- Holds a blower wheel, 280 mm across and about 1.5 kg, on the motor's shaft, which comes down from above.
- Datum: the axis, and the underside of the wheel's steel disc at its middle.
- Disc: 1.2 mm thick, with a 24.1 mm hole, flat out to 18 mm radius. The hub is joined to it for good.
- Shaft: 12.7 mm, with its tip at z -3. A flat lies 5.2 mm from the axis, with a dimple 4.2 mm wide and 2 mm deep at z 14.
- A set screw, M6 x 12 with a 4 mm dog point, enters the dimple. Its key comes in between the blades, and nothing may stick out that could catch it.
- Up to 1250 rpm and 2.4 N m. The wheel must slide on by hand, yet its rim may tilt by no more than 0.5 mm.
- 300 pieces yearly.

I turn the hub from S235 bar, which welds well to the disc. A 24 mm spigot centres it in the disc's hole, and a shoulder 32 mm across seats it square.

The bore is 12.75 mm, reamed after welding because the heat distorts it. With the tolerances of both, that leaves 0.05 to 0.08 mm of play on the shaft. Over the 26 mm between the bore's chamfers, the rim can tilt by up to 0.08/26 x 140 = 0.43 mm.

The outside diameter follows from the set screw. With its point in the dimple, its outer end lies 15.2 mm from the axis, so a radius of 16 mm just hides it. The M6 thread is then 9.6 mm long.

The dog point sets the wheel's height and keeps it from dropping. It can also carry the torque alone: 2.4/0.0052 = 460 N on 12.6 mm² is 37 MPa in shear. Both ends of the bore are chamfered. The hub is zinc plated with bore and thread plugged.

The part in FreeCAD (millimetres):

```python
"""Wheel hub."""

import FreeCAD as App
import Part
from FreeCAD import Vector

SHEET = 1.2  # thickness of the wheel's disc
HUB_D, HUB_HEIGHT, HUB_CHAMFER = 32, 24, 0.5
HUB_BORE = 12.75  # a 0.502 inch reamer; slides on a 1/2 inch NEMA shaft with 0.05 to 0.08 of play
HUB_SPIGOT, HUB_DROP = 24, 3
SET_SCREW_Z = 14
X = Vector(1, 0, 0)

bore, spigot, r = HUB_BORE / 2, HUB_SPIGOT / 2, HUB_D / 2
hub = Part.makeCylinder(r, HUB_HEIGHT - SHEET, Vector(0, 0, SHEET))
hub = hub.fuse(Part.makeCylinder(spigot, HUB_DROP + SHEET, Vector(0, 0, -HUB_DROP)))
hub = hub.cut(Part.makeCylinder(bore, HUB_DROP + HUB_HEIGHT + 2, Vector(0, 0, -HUB_DROP - 1)))
hub = hub.removeSplitter()

# both rims of the lower and the upper end
rims = [
    e for e in hub.Edges
    if isinstance(e.Curve, Part.Circle)
    and (abs(e.CenterOfMass.z + HUB_DROP) < 0.01 or abs(e.CenterOfMass.z - HUB_HEIGHT) < 0.01)
]
hub = hub.makeChamfer(HUB_CHAMFER, rims)
hub = hub.cut(Part.makeCylinder(3, r + 1, Vector(0, 0, SET_SCREW_Z), X))  # M6

result = hub
Part.show(result)
```
